- Needed: 800 conductors a year, each leading 630 A from the rearmost disconnector pole to a cable bushing far in front of it, in dry SF6.
- Datum: blade shaft's axis; x right, z up, y back from the front contact face.
- Hinge: a 24 mm hexagon shaft turns through it; blades with 50 mm hubs press on its faces at y = 0 and 8.
- Bushing: 25 mm end face with M12 thread, facing back, at x = -210, y = -242, z = -242.
- Two insulating spacers, 30 mm thick with M8 threads, meet the front face at x = 85, z = -52 and -192, and tie it to the next phase.
- Short circuit: 50 kA peak; the next phase, 150 mm in front, pushes with 3,300 N/m.
- Keep 40 mm from earthed metal: contacts and rail within x = -54 to 15, z = -95 to -141; a floor rib up to z = -299; a stay at y = 57.
- Keep 50 mm from the next phase's bushing joint, which ends at x = -101.

Blades and earth rail fill the direct way to the bushing, so this link goes round them: right, down, across underneath, and only then forward.

- **Section.** 32 × 8 mm copper gives 630 / 256 = 2.5 A/mm², and 8 mm suits the blades' grip.
- **Path.** The run across lies 85 mm below the earth rail, 41 mm above the floor rib and 49 mm in front of the stay. The forward leg passes the next phase's joint at 67 mm.
- **Bends.** Eye, descent and cross run lie in one plane. Two 90° bends are enough to form the forward leg and its foot.
- **Bracing.** The short-circuit force acts across the thin 8 mm. Two 9 mm holes take the spacers' screws and leave 140 mm free between them: 3.3 × 140² / 8 = 8,100 N mm on 341 mm³, or 24 MPa. The longer run across is still to be tested.
- **Making.** Laser cutting handles the long outline without a press tool. The bolt holes are drilled, and the link is silver plated for its hinge and bolted joint.

CAD program (build123d, mm):

```python
"""Rear link."""

import math
from build123d import *

def polar(radius, angle, about=(0, 0)):
    return (about[0] + radius * math.cos(math.radians(angle)), about[1] + radius * math.sin(math.radians(angle)))


def offset_to(spot, origin):
    return (spot[0] - origin[0], spot[1] - origin[1], *spot[2:])


def heading(start, end):
    return math.degrees(math.atan2(end[1] - start[1], end[0] - start[0]))


ORIGIN = (0, 0)
CLEAR = {4: 4.5, 5: 5.5, 6: 6.6, 8: 9, 10: 11, 12: 13}  # the hole that passes each screw
SHEET = 2
BEND_RADIUS = {0.8: 0.8, 1: 1, 2: 2, 3: 4, 4: 5, 5: 7, 8: 10}  # by thickness
STEP_Y = 392
BUSHING_Z = 580
BUSHING_PITCH = 125
BUSHING_TAIL = 70
BUSHING_XS = [BUSHING_PITCH * n for n in (1, 0, -1)]
POLE_PITCH, POLE_MID = 150, 510
POLE_YS = [POLE_MID + POLE_PITCH * n for n in (-1, 0, 1)]
BAR = 8
BLADE_OFF = 48
LINK_X = 85
LINK_W = 32
LINK_EYE = 52
LINK_BORE = 28.2
LINK_MITRE = 30
LINK_STEP = (42, 70)
LINK_SPACERS = [(LINK_X, z) for z in (-52, -192)]  # from the blade shaft
BLADES = (85, 822)
PLANES = {"x": (Plane.YZ, 1), "y": (Plane.XZ, -1), "z": (Plane.XY, 1)}


def poly(*corners, origin=ORIGIN):
    """An outline through corners (u, v), or (u, v, radius) where they are rounded."""
    corners = [offset_to(c, origin) for c in corners]
    with BuildSketch() as outline:
        Polygon(*[c[:2] for c in corners], align=None)
        for corner in corners:
            if len(corner) > 2 and corner[2]:
                fillet(outline.vertices().sort_by_distance((*corner[:2], 0))[0], corner[2])
    return outline.sketch


def discs(diameter, *spots, origin=ORIGIN):
    with BuildSketch() as outline:
        with Locations(*[offset_to(s, origin) for s in spots or [origin]]):
            Circle(diameter / 2)
    return outline.sketch


def lever(hub, *eyes):
    """Circles (u, v, radius), each eye tied to the hub by its two tangents."""
    with BuildSketch() as outline:
        for eye in eyes:
            way, spread = heading(hub, eye), math.degrees(math.acos((hub[2] - eye[2]) / math.dist(hub[:2], eye[:2])))
            a, b, c, d = [polar(end[2], way + s * spread, end) for end, s in ((hub, -1), (eye, -1), (eye, 1), (hub, 1))]
            with BuildLine():
                Line(a, b)
                ThreePointArc(b, polar(eye[2], way, eye), c)
                Line(c, d)
                ThreePointArc(d, polar(hub[2], way + 180, hub), a)
            make_face()
    return outline.sketch


def slot(width, start, end):
    return lever((*start, width / 2), (*end, width / 2))


def pad(axis, start, end, *outlines, less=(), mode=Mode.ADD):
    """Sketches outlines square to the axis (x: y, z; y: x, z; z: x, y) and extrudes them from start to end."""
    plane, way = PLANES[axis]
    with BuildSketch(plane.offset(way * start)) as section:
        add(outlines)
        if less:
            add(less, mode=Mode.SUBTRACT)
    extrude(section.sketch, amount=way * (end - start), dir=plane.z_dir, mode=mode)


def cut(axis, start, end, *outlines, less=()):
    pad(axis, start, end, *outlines, less=less, mode=Mode.SUBTRACT)


def bent(points, thick, radius):
    """The corners of a sheet's section. The points lie on the face that is outside the first bend."""
    ways = [heading(a, b) for a, b in zip(points, points[1:])]
    turns = [0, *[(b - a + 180) % 360 - 180 for a, b in zip(ways, ways[1:])], 0]
    side, near, far = math.copysign(1, turns[1]), [], []
    for point, way, turn in zip(points, [ways[0], *ways], turns):
        outer = turn * side > 0
        near.append((*point, turn and radius + thick * outer))
        far.append((*polar(thick / math.cos(math.radians(turn / 2)), way + turn / 2 + 90 * side, point), turn and radius + thick * (not outer)))
    return [*near, *far[::-1]]


def fold(axis, start, end, *points, thick=SHEET):
    """Folded sheet, seen along the axis."""
    pad(axis, start, end, poly(*bent(points, thick, BEND_RADIUS[thick])))


def link_outline(*corners):
    """A cable link's hinge eye and its run through corners, from the blade shaft."""
    return [discs(LINK_EYE), *[slot(LINK_W, a, b) for a, b in zip([ORIGIN, *corners], corners)]]


def link_crank(phase):
    return STEP_Y + BUSHING_TAIL - (POLE_YS[phase] + BLADE_OFF - BAR / 2)


phase = 2

(x, z), forward = offset_to((BUSHING_XS[phase], BUSHING_Z), BLADES), link_crank(phase)
step, flat = [x + reach for reach in LINK_STEP]
corners = [(LINK_X - LINK_MITRE, 0), (LINK_X, -LINK_MITRE), (LINK_X, z + LINK_MITRE), (LINK_X - LINK_MITRE, z), (flat, z)]
with BuildPart() as link:
    pad("y", 0, BAR, *link_outline(*corners), less=[discs(LINK_BORE), discs(CLEAR[8], *LINK_SPACERS)])
    fold("z", z - LINK_W / 2, z + LINK_W / 2, (x, forward), (step, forward), (step, 0), (flat, 0), thick=BAR)
    pad("y", forward, forward + BAR, discs(LINK_W, (x, z)))
    cut("y", forward, forward + BAR, discs(CLEAR[12], (x, z)))

result = link.part
```
